Please design the body of a tube pump on a cell processor's panel. Origin: rotor axis at the panel face; x right, y up, z out.

- Shaft 10 mm, lip seal 10 x 18 x 4 at the back; rotor 54 mm across, z 7 to 29.5.
- Sliding track: x -36 to -10, y ±36, z 6 to 24, its left corners rounded to 3; it gives 1.5 mm toward -x. Springs seat at x -38, y ±28.5, z 15, 20 N each. M3 guide screws at (-19, ±30.5).
- Tubing of 4.1 mm leaves toward +x at y ±28.5; its stop collars bear on the body's end.
- Cover: 4 mm pins at x -37, z 25; 85 mm wide inside, underside at z 30.2, swing 100 degrees. Its catch, 22 x 10 with a rear cable, is at (61, 0).
- M4 threads behind the panel: (-28, 0), (45, ±19), (61, ±19).
- Rear gasket: opening 107 x 71 centred on x 19, 5 wide, 2.5 thick, squeezed to 1.8.

Splashes occur. 400 a year.

Seal, rotor, track and hinge all depend on one another's position, so I mill the body from a block of 6061 and paint it. It measures 120 x 84 x 30 mm, which leaves 0.5 mm to each cheek of the cover.

The pocket stops at a 6 mm floor. Its corners have a radius of 4.5, so a stout cutter can reach 24 mm down; only those round the track have 3.5. At 4.5 the two on the left would foul the track, whose own corners have a radius of only 3: it would stop against them after 1.25 mm, and at the full 1.5 mm it would overlap them by 0.14. At 3.5 it keeps 0.2 mm or more all round, and a 6 mm cutter, reaching down four times its diameter, can still mill them. The left wall is 3 mm thick behind the springs. Each pin hole is 5.5 deep in a 5.8 mm wall, so it stays closed toward the pocket, and 0.03 under size to grip the pin.

Screw seats are sunk to z 2. A 1 mm sealing washer and a 2.2 mm head end at z 5.2, below the moving parts. The guide screws' threads and the catch's cable hole also go through to the back, inside the gasket, so the guides are set with sealant and the catch is glued in all round.

Two channels, 7 mm wide, lead the tube out and leave shoulders for its collars. The rear groove is 1.8 deep: the body seats hard on the panel while the foam is squeezed 28%. A 4 mm bevel along the hinge edge makes room for the cover's heel.

CAD program (OpenSCAD, mm):

```openscad
// Pump housing.

$fn = 96;
eps = 0.01;

SEAL_GAP = 1.8;
SEAL_W = 5;
PUMP_XS = [-41, 79];
PUMP_W = 84;
PUMP_H = 30;
PUMP_FLOOR = 6;
CATCH_X = 61;
CATCH_D = 22;
PUMP_SCREWS = [[-28, 0, 2], for (x = [45, CATCH_X], y = [-19, 19]) [x, y, 2]];
PUMP_END_R = 8;
PUMP_POCKET_X = 35;
CHANNEL_YS = [25, 32];
PUMP_GASKET = [107, 71, 2]; // its opening; it lies in a groove, round all the panel's holes
PUMP_GASKET_AT = [(PUMP_XS[0] + PUMP_XS[1]) / 2, 0];
TRACK_W = 72;
TRACK_GUIDES = [for (y = [-30.5, 30.5]) [-19, y]];
TRACK_POCKET_X = -38;
LID_HINGE_X = -37;
LID_HINGE_Z = 25;
LID_PIN_D = 4;
LID_PIN_L = 10;

CLEAR_4 = 4.5;
PRESS = 0.03; // holes for dowels are reamed so much under size

x0 = PUMP_XS[0];
x1 = PUMP_XS[1];
half = PUMP_W / 2;
top = PUMP_H;

// A hole that goes down from the point.
module hole(at, d, depth) {
    translate([at[0], at[1], at[2] - depth])
        cylinder(d = d, h = depth + eps);
}

// A cone that widens the mouth of a hole that goes down from the point.
module lead_in(at, d, size = 0.5) {
    translate([at[0], at[1], at[2] - size])
        cylinder(r1 = d / 2, r2 = d / 2 + size + eps, h = size + eps);
}

module rounded_rectangle(l, w, radius) {
    offset(r = radius)
        square([l - 2 * radius, w - 2 * radius], center = true);
}

// A block with round upright corners.
module pad(xs, ys, zs, radius) {
    translate([(xs[0] + xs[1]) / 2, (ys[0] + ys[1]) / 2, zs[0]])
        linear_extrude(zs[1] - zs[0])
            rounded_rectangle(xs[1] - xs[0], ys[1] - ys[0], radius);
}

// The outline of an opening [length, width, corner radius], so much larger all round.
module around(size, by) {
    rounded_rectangle(size[0] + 2 * by, size[1] + 2 * by, size[2] + by);
}

module body() {
    linear_extrude(top)
        hull()
            for (side = [-1, 1]) {
                translate([x0 + 3, side * (half - 3)])
                    circle(3);
                translate([x1 - PUMP_END_R, side * (half - PUMP_END_R)])
                    circle(PUMP_END_R);
            }
}

module pump_housing() {
    difference() {
        body();

        // room for the cover's heel
        rotate([90, 0, 0])
            linear_extrude(PUMP_W + 2 * eps, center = true)
                polygon([
                    [x0 - eps, top - 4 - eps],
                    [x0 + 4 + eps, top + eps],
                    [x0 - eps, top + eps]
                ]);

        hole([0, 0, top], 2 * CHANNEL_YS[1], top - PUMP_FLOOR);
        // its corners clear the track's, of 3, at full give
        pad([TRACK_POCKET_X, -5], [-TRACK_W / 2 - 0.2, TRACK_W / 2 + 0.2], [PUMP_FLOOR, top + eps], 3.5);
        pad([-10, PUMP_POCKET_X], [-CHANNEL_YS[1], CHANNEL_YS[1]], [PUMP_FLOOR, top + eps], 4.5);

        for (side = [-1, 1]) {
            // the tube's way in and out; its two collars bear on the housing's end
            translate([-8, side > 0 ? CHANNEL_YS[0] : -CHANNEL_YS[1], 14])
                cube([x1 + 8 + eps, CHANNEL_YS[1] - CHANNEL_YS[0], top - 14 + eps]);
            translate([LID_HINGE_X, side * half, LID_HINGE_Z])
                rotate([side * 90, 0, 0])
                    translate([0, 0, -eps])
                        cylinder(d = LID_PIN_D - PRESS, h = LID_PIN_L / 2 + 0.5 + eps);
        }

        for (p = PUMP_SCREWS) {
            hole([p[0], p[1], top], 8.2, top - p[2]);
            hole(p, CLEAR_4, top);
        }
        for (p = TRACK_GUIDES)
            hole([p[0], p[1], PUMP_FLOOR], 3, PUMP_FLOOR + eps);

        hole([CATCH_X, 0, top], CATCH_D + 0.1, 10);
        lead_in([CATCH_X, 0, top], CATCH_D + 0.1);
        hole([CATCH_X, 0, top], 5, top + eps);

        hole([0, 0, PUMP_FLOOR], 11, PUMP_FLOOR + eps);
        // seat of the lip seal
        mirror([0, 0, 1]) {
            hole([0, 0, 0], 18, 4);
            lead_in([0, 0, 0], 18);
        }

        // groove of the gasket
        translate([PUMP_GASKET_AT[0], PUMP_GASKET_AT[1], -eps])
            linear_extrude(SEAL_GAP + eps)
                difference() {
                    around(PUMP_GASKET, SEAL_W + 0.5);
                    around(PUMP_GASKET, -0.5);
                }
    }
}

pump_housing();
```
